The rear half of a toy grabber's see-through gear tube, 100,000 a year, must survive 910 mm drops. From the tube's rear end, centre line and joint, its neighbours are: 34.2 by 16.2 mm sockets with shoulders 203 mm apart; 7.5 mm screw wells at (20.5, 11.1) and (191.3, ±7.6); 2.5 mm gear posts (the gears reach 1.5 mm behind the joint, the posts 3.7 mm) at (14, −1.8), (45.3, 1.8), (67.4, −0.9), (84.2, 5.8), (102.2, 4.4), (119, −2.2), (137, −0.9), (153.7, 5.9) and (173.9, 1.8); a 2 mm axle at (28.5, −3.8); and 2 mm locating holes at (67.4, 12.6), (84, −7.5), (136.8, 12.6) and (153.5, −7.5). It carries 3 mm lamps at (20, 3.4), (24.4, −9.6), (192, 0) and two 0.6 mm wires to each, all six side by side at (3, 4.5); a 1.8 mm rod slides at y −14.1, 1.8 mm behind the joint; and a 6.4 mm spring runs forward from x 196.4 at y −9.4, its centre 2.9 mm ahead of the joint.

The piece must be clear and survive drops, so it is polycarbonate, injection moulded with 1.6 mm walls. All its features stand on the inner face and draw straight toward the joint.

Nine 4.9 mm sleeves with 2.6 mm holes take the last 2 mm of the gear posts, so each post is held at both ends. Their faces stand 1.7 mm behind the joint and also keep the gears in place. A 4.4 mm boss holds the axle. Four 1.8 mm pins, 3 mm long, enter the locating holes and line the halves up for cementing.

The lamps lie in open cradles, where they can be glued before the tube is closed. The far lamp's wires run in the lower corner behind the rod. Six notched ribs guide them, and the rib tips end 0.25 mm behind the rod. A seventh, at the tube's rear end, takes all six lamp wires. The notches don't grip: they are just as wide as the wires, 1.2 mm for two and 3.6 mm for six, and widen toward the joint. Wires could drop out into the rod's way when this half is turned over to close the tube, so they are first laid taut and fixed with a drop of the lamps' glue in each notch. The glue has 2 mm of depth between the wires and the rib tips, and is kept below the tips so that the rod clears it. Three 7.75 mm holes let the screw wells through and pin the tube. A rib near the front end stops 0.25 mm behind the spring and keeps it in its channel.

The part in build123d (millimetres):

```python
"""Shaft rear: the rear half of the gear tube.

The tube's rear end is at x = 166, so x is 166 more than in the brief; y is up from the centre line.
The piece is drawn with its depth behind the joint as +z and mirrored at the end, so it comes out at -z.
Constants named LEVEL are positive ahead of the joint and negative behind it.
"""

from math import atan2, copysign, cos, degrees, hypot, radians, sin, tan
from build123d import *

WALL = 1.6
RIB = 1.2
DRAFT = 1.0
RIB_DRAFT = 0.6
NOTCH_DRAFT = 3.0
ROOT_R = 0.4  # where a rib or boss meets its floor
LEAD_IN = 0.3
PLAY = 0.25  # at each side of a sliding part
BOSS_D, WELL_D = 5.2, 7.5
HANDLE_LENGTH = 192.5
HANDLE_SCREWS = [  # x, y, direction of the rib that ties the boss to a wall
    (18.0, 20.6, 90), (23.1, -37.3, -90), (83.5, 14.0, 75), (88.0, -6.5, 180), (159.5, 14.0, 90), (159.5, -3.0, 0), (186.5, 11.1, 90)]
ROD_D = 1.8
ROD_LEVEL = -1.8
SPRING_D = 6.4
SPRING_SEAT = 362.4
SPRING_Y = -9.4
SPRING_LEVEL = 2.9
RACK_LEVELS = (2.0, 5.0)
RACK_TOP = -9.6
RACK_ARM_BOTTOM = -13.2
RACK_PROPS, PROP_PLAY = (169.0, 178.0), 0.15  # ribs that hold the teeth in mesh
SHAFT_X, SHAFT_HALF_HEIGHT, SHAFT_HALF, SHAFT_EDGE_R = (166.0, 369.0), 17.0, 8.0, 3.4
SHAFT_PINS = [(233.4, 12.6), (250.0, -7.5), (302.8, 12.6), (319.5, -7.5)]
PIN_D, PIN_HOLE_D, PIN_LENGTH, PIN_SHOULDER_D, PIN_BOSS_D = 1.8, 2.0, 3.0, 3.0, 4.3
POST_D, POST_SHOULDER_D, SLEEVE_D, POST_ENTRY = 2.5, 3.6, 4.9, 2.0
FINS, FIN_R, FIN_T = 3, 4.4, 1.0  # gussets round each gear post
MODULE = 0.85
MESH_PLAY = 0.2
LARGE, MEDIUM, SMALL = 29, 23, 19
GEAR_WIDTH = 3.0
END_PLAY = 0.2
OPENINGS = 6
FIRST_GEAR_AT = (211.3, 1.8)
TRAIN = [  # teeth, direction from the gear before, angle of its openings
    (LARGE, None, 0), (MEDIUM, -7, 12), (SMALL, 22, 7), (MEDIUM, -4.7, 19),
    (SMALL, -21.2, -3), (MEDIUM, 4, -17), (SMALL, 22, -13), (LARGE, -11.5, -8)]
PINION, PINION_SHIFT, STEP_WHEEL = 12, 0.3, 22  # the pinions mesh without MESH_PLAY, at a contact ratio of 1.4
IDLER_DIRECTION, STEP_DIRECTION = 198.5, 172.0
AXLE_D = 2.0
AXLE_BOSS_D = 4.4
STEP_PINION_TOP = 5.2
HEAD_SCREWS = [(357.3, 7.6, None), (357.3, -7.6, None), (394.2, 18.0, None), (394.2, -18.0, None)]
SLIDER_LEVELS = (3.3, 6.1)
SLIDER_HALF = 4.5
BUTTRESS = 6.0  # length of the ribs that take the side thrust of the off-centre rod
LAMP_D = 3.0
LAMP_LEVEL = -4.4
LAMPS = [(358.0, 0.0, -1), (190.4, -9.6, 1), (186.0, 3.4, 1)]  # x, y, way: they shine into the shaft from the head and from the collar
WIRE_D, WIRE_LEVEL, WIRE_LANE = 0.6, -5.3, -13.3  # the far lamp's pair runs along the shaft's lower rear corner
WIRE_CLIPS, COMB_AT = (182.0, 215.0, 250.0, 285.0, 319.5, 350.0), (169.0, 4.5)


def polar(radius, angle, centre=(0, 0)):
    return centre[0] + radius * cos(radians(angle)), centre[1] + radius * sin(radians(angle))


def pitch_radius(teeth):
    """Radius at which a gear rolls on its mate; the pinions are shifted outward."""
    return MODULE * (teeth / 2 + (PINION_SHIFT if teeth == PINION else 0))


def meshed(gear, teeth, direction, opening=0):
    """The next gear of a train as (centre, teeth, angle of its first tooth)."""
    centre, mate, angle = gear
    phase = direction + 180 - (180 - (direction - angle) * mate) / teeth
    choices = [(phase + 360 * k / teeth) % 360 for k in range(teeth)]
    phase = min(choices, key=lambda a: abs((a - opening + 180 / OPENINGS) % (360 / OPENINGS) - 180 / OPENINGS))
    play = 0 if PINION in (mate, teeth) else MESH_PLAY
    return polar(pitch_radius(mate) + pitch_radius(teeth) + play, direction, centre), teeth, phase


GEARS = [(FIRST_GEAR_AT, TRAIN[0][0], TRAIN[0][2])]
for stage in TRAIN[1:]:
    GEARS.append(meshed(GEARS[-1], *stage))
IDLER = meshed(GEARS[0], PINION, IDLER_DIRECTION)
STEP_GEAR = meshed(IDLER, STEP_WHEEL, STEP_DIRECTION)
SPRING_KEEPER = SPRING_D / 2 + PLAY - SPRING_LEVEL  # tip of the rear shells' ribs behind the spring
THROUGH_SCREWS = [s for s in HANDLE_SCREWS + HEAD_SCREWS if SHAFT_X[0] < s[0] < SHAFT_X[1]]
SHAFT_FLOOR = SHAFT_HALF - WALL
ON_BASE = (Align.CENTER, Align.CENTER, Align.MIN)


def outline(corners):
    """A face through corners (x, y) or (x, y, radius), listed anticlockwise."""
    with BuildSketch() as sketch:
        Polygon(*[c[:2] for c in corners], align=None)
        for x, y, radius in (c for c in corners if len(c) > 2 and c[2]):
            fillet(sketch.vertices().sort_by_distance((x, y, 0))[0], radius)
    return sketch.face()


def rectangle(x0, x1, y0, y1, radius=0):
    return outline([(x0, y0, radius), (x1, y0, radius), (x1, y1, radius), (x0, y1, radius)])


def strip(x0, x1, y, width, radius=0):
    return rectangle(x0, x1, y - width / 2, y + width / 2, radius)


def slot(start, end, width):
    with BuildSketch() as sketch:
        with Locations(((start[0] + end[0]) / 2, (start[1] + end[1]) / 2)):
            run, rise = end[0] - start[0], end[1] - start[1]
            SlotCenterToCenter(hypot(run, rise), width, rotation=degrees(atan2(rise, run)))
    return sketch.face()


def inset(face, amount):
    with BuildSketch() as sketch:
        add(face)
        offset(amount=-amount, kind=Kind.INTERSECTION)
    return sketch.face()


def prism(face, start, end, angle=DRAFT, edge=0):
    """The face at level start, drawn to level end with draft (outward if negative), its far edge rounded."""
    way = (0, 0, 1 if end > start else -1)
    with BuildPart() as solid:
        extrude(face.moved(Pos(Z=start)), amount=abs(end - start), dir=way)
        if angle:
            draft(solid.faces().filter_by(Axis.Z, reverse=True), Plane((0, 0, start), z_dir=way), angle)
        if edge:
            fillet(solid.faces().filter_by(Axis.Z).sort_by(Axis((0, 0, 0), way))[-1].edges(), edge)
    return solid.part


def rib(face, tip, floor):
    """A rib with the face's size at its tip, which thickens toward its floor and blends into it by a foot sunk in the wall."""
    root = floor + ROOT_R / 10
    with BuildPart() as solid:
        add(prism(face, tip, root, -RIB_DRAFT))
        blend = solid.edges().group_by(Axis.Z)[-1]
        add(prism(inset(face, -2 * ROOT_R), root, root + ROOT_R, 0))
        fillet([e for e in solid.edges() if any((e @ 0.5 - b @ 0.5).length < 1e-4 for b in blend)], ROOT_R)
    return solid.part


def round_feature(at, d, start, end, angle=0.0):
    """A post, boss or hole of diameter d at level start, with draft toward level end (outward if negative)."""
    with BuildPart() as solid:
        with Locations(Plane((at[0], at[1], start), z_dir=(0, 0, 1 if end > start else -1))):
            height = abs(end - start)
            if angle:
                Cone(d / 2, d / 2 - height * tan(radians(angle)), height, align=ON_BASE)
            else:
                Cylinder(d / 2, height, align=ON_BASE)
    return solid.part


def boss(at, d, tip, floor):
    with BuildSketch() as plan:
        with Locations(at[:2]):
            Circle(d / 2)
    return rib(plan.face(), tip, floor)


def socket(at, d, mouth, floor):
    """A blind hole of diameter d, with a lead-in at its mouth."""
    with BuildPart() as hole:
        add(round_feature(at, d, mouth, floor, RIB_DRAFT))
        add(round_feature(at, d + 2 * LEAD_IN, mouth, mouth + copysign(1.5 * LEAD_IN, floor - mouth), 45))
    return hole.part


def flare(face, mouth, way=1):
    """The lead-in of a slot or fork with this plan, whose mouth is at this level and whose depth lies this way."""
    return prism(face, mouth + way * 1.5 * LEAD_IN, mouth - way * 0.05, -35)


def peg(at, d, root, tip, angle=RIB_DRAFT):
    """A pin with a lead-in at its tip."""
    with BuildPart() as solid:
        add(round_feature(at, d, root, tip, angle))
        chamfer(solid.faces().filter_by(Axis.Z).sort_by_distance((at[0], at[1], tip))[0].edges(), LEAD_IN)
    return solid.part


def shaft_body(grow=0.0, past=0.0):
    """One half of the shaft's outside, grown all round, and run on past both ends."""
    with BuildPart() as solid:
        add(prism(strip(SHAFT_X[0] - past, SHAFT_X[1] + past, 0, 2 * (SHAFT_HALF_HEIGHT + grow)), 0, SHAFT_HALF + grow))
        fillet(solid.edges().filter_by(Axis.X).group_by(Axis.Z)[-1], SHAFT_EDGE_R + grow)
    return solid.part


def shaft_holes(front):
    """Three screw bosses of handle and head pass through the shaft, and pin it in its sockets."""
    return [round_feature(at, (BOSS_D if front else WELL_D) + PLAY, SHAFT_FLOOR - 1.4, SHAFT_HALF + 1, -NOTCH_DRAFT) for at in THROUGH_SCREWS]


def wall_tie(x, y, wall, tip):
    """A cross rib in the shaft, from y toward a wall."""
    with BuildPart() as tie:
        add(rib(rectangle(x - RIB / 2, x + RIB / 2, min(y, wall), max(y, wall)), tip, SHAFT_FLOOR))
        add(shaft_body(-WALL / 3), mode=Mode.INTERSECT)
    return tie.part


def post_fins(level):
    with BuildPart() as fins:
        add([prism(slot((0, 0), polar(FIN_R + 1, 360 * k / FINS), FIN_T), level, SHAFT_FLOOR + ROOT_R, -RIB_DRAFT) for k in range(FINS)])
        with Locations((0, 0, level)):
            Cone(POST_SHOULDER_D / 2 - 0.2, FIN_R, SHAFT_FLOOR + ROOT_R - level, align=ON_BASE, mode=Mode.INTERSECT)
    return fins.part


def slider_guides():
    """A buttressed fork for the slider's tail; its lower side is one wall of the channel in which the spring is seated."""
    start, end, near, half = SPRING_SEAT - WALL, SHAFT_X[1] - 1, SLIDER_HALF + PLAY, SPRING_D / 2 + PLAY
    with BuildPart() as guides:
        add(rib(outline([(start, near), (end, near), (end, near + BUTTRESS), (end - RIB, near + BUTTRESS), (end - RIB, near + RIB),
                         (start + RIB, near + RIB), (start + RIB, near + BUTTRESS), (start, near + BUTTRESS)]), SLIDER_LEVELS[0] - 1, SHAFT_FLOOR))
        add(rib(outline([(start, SPRING_Y - half - RIB), (end, SPRING_Y - half - RIB), (end, SPRING_Y - half), (SPRING_SEAT, SPRING_Y - half),
                         (SPRING_SEAT, SPRING_Y + half), (end, SPRING_Y + half), (end, -near), (start, -near)]), 0, SHAFT_FLOOR))
        add([flare(strip(start - 1, end + 1, 0, 2 * near), level) & prism(rectangle(start - 2, end + 2, *span), -1, SHAFT_FLOOR, 0)
             for level, span in ((SLIDER_LEVELS[0] - 1, (0, 2 * near)), (0, (-2 * near, 0)))], mode=Mode.SUBTRACT)
        add(flare(strip(SPRING_SEAT, end + 1, SPRING_Y, 2 * half), 0), mode=Mode.SUBTRACT)
    return guides.part


def wire_notch(x, y, wires):
    """A notch across a rib, just wide enough for this many wires side by side; a drop of glue below the rib's tip holds them."""
    return prism(strip(x - RIB, x + RIB, y, wires * WIRE_D), WIRE_D / 2 - WIRE_LEVEL, -0.5, -RIB_DRAFT)


front = False

gear_face, lower_wall = GEAR_WIDTH / 2 + END_PLAY, WALL / 2 - SHAFT_HALF_HEIGHT
axles = [(gear[0], gear_face) for gear in GEARS] + [(STEP_GEAR[0], STEP_PINION_TOP + END_PLAY if front else gear_face)]
with BuildPart() as shell:
    add(shaft_body())
    add(shaft_body(-WALL, 2), mode=Mode.SUBTRACT)
    # Four pins line the halves up; each boss is tied to the nearer wall
    for x, y in SHAFT_PINS:
        wall = -lower_wall if y > 0 else lower_wall if front else WIRE_LANE  # the pull rod and the wires pass under the rear ones
        add([boss((x, y), PIN_BOSS_D if front else PIN_SHOULDER_D, 0, SHAFT_FLOOR), wall_tie(x, y, wall, 0)])
    # The idler's steel axle
    add(boss(IDLER[0], AXLE_BOSS_D, gear_face, SHAFT_FLOOR))
    add(socket(IDLER[0], AXLE_D + 0.12, gear_face, SHAFT_FLOOR), mode=Mode.SUBTRACT)
    if front:
        add([socket(at, PIN_HOLE_D, 0, SHAFT_FLOOR) for at in SHAFT_PINS], mode=Mode.SUBTRACT)
        # Gear posts
        add([boss(at, POST_SHOULDER_D, level, SHAFT_FLOOR) for at, level in axles])
        add([peg(at, POST_D, level, -gear_face - POST_ENTRY) for at, level in axles])
        fins = post_fins(gear_face + LEAD_IN)
        with Locations(*[gear[0] for gear in GEARS]):
            add(fins)
        # Guides for the rack, the slider and the spring
        add(rib(strip(SHAFT_X[0] + 1, HANDLE_LENGTH - 6, RACK_TOP - 1, RIB), RACK_LEVELS[1] + PLAY, SHAFT_FLOOR))
        add([wall_tie(x, RACK_ARM_BOTTOM - PROP_PLAY, lower_wall, RACK_LEVELS[0]) for x in RACK_PROPS])
        add(flare(strip(SHAFT_X[0], HANDLE_LENGTH, RACK_ARM_BOTTOM - PROP_PLAY + 1, 2), RACK_LEVELS[0]), mode=Mode.SUBTRACT)
        add(slider_guides())
    else:
        add([peg(at, PIN_D, 0, -PIN_LENGTH) for at in SHAFT_PINS])
        # Sleeves take the tips of the gear posts
        add([boss(at, SLEEVE_D, level, SHAFT_FLOOR) for at, level in axles])
        add([socket(at, POST_D + 0.1, level, SHAFT_FLOOR) for at, level in axles], mode=Mode.SUBTRACT)
        # Notched ribs guide the wires; the pull rod runs over their tips, and a rib closes the spring's channel
        clip_tip = ROD_D / 2 + PLAY - ROD_LEVEL
        add([wall_tie(x, WIRE_LANE + WIRE_D + RIB, lower_wall, clip_tip) for x in WIRE_CLIPS])
        add(rib(strip(COMB_AT[0] - RIB / 2, COMB_AT[0] + RIB / 2, COMB_AT[1], 2 * len(LAMPS) * WIRE_D + 2 * RIB), clip_tip, SHAFT_FLOOR))
        add([wire_notch(*COMB_AT, 2 * len(LAMPS)), *[wire_notch(x, WIRE_LANE, 2) for x in WIRE_CLIPS]], mode=Mode.SUBTRACT)
        add(rib(strip(SHAFT_X[1] - 3, SHAFT_X[1] - 1, SPRING_Y, 2 * RIB), SPRING_KEEPER, SHAFT_FLOOR))
        # Cradles for the lamps
        for x, y, way in LAMPS:
            add(rib(strip(*sorted((x + way * 1.2, x + way * 3.2)), y, LAMP_D + 2 * RIB), -LAMP_LEVEL - 0.8, SHAFT_FLOOR))
            with Locations(Plane((x, y, -LAMP_LEVEL), z_dir=(way, 0, 0))):
                Cylinder(LAMP_D / 2 + 0.03, 5, align=ON_BASE, mode=Mode.SUBTRACT)
            add(prism(strip(*sorted((x, x + way * 5)), y, LAMP_D + 0.06), -LAMP_LEVEL, 0, -5), mode=Mode.SUBTRACT)
    add(shaft_holes(front), mode=Mode.SUBTRACT)
    if not front:
        mirror(about=Plane.XY, mode=Mode.REPLACE)

result = shell.part
```
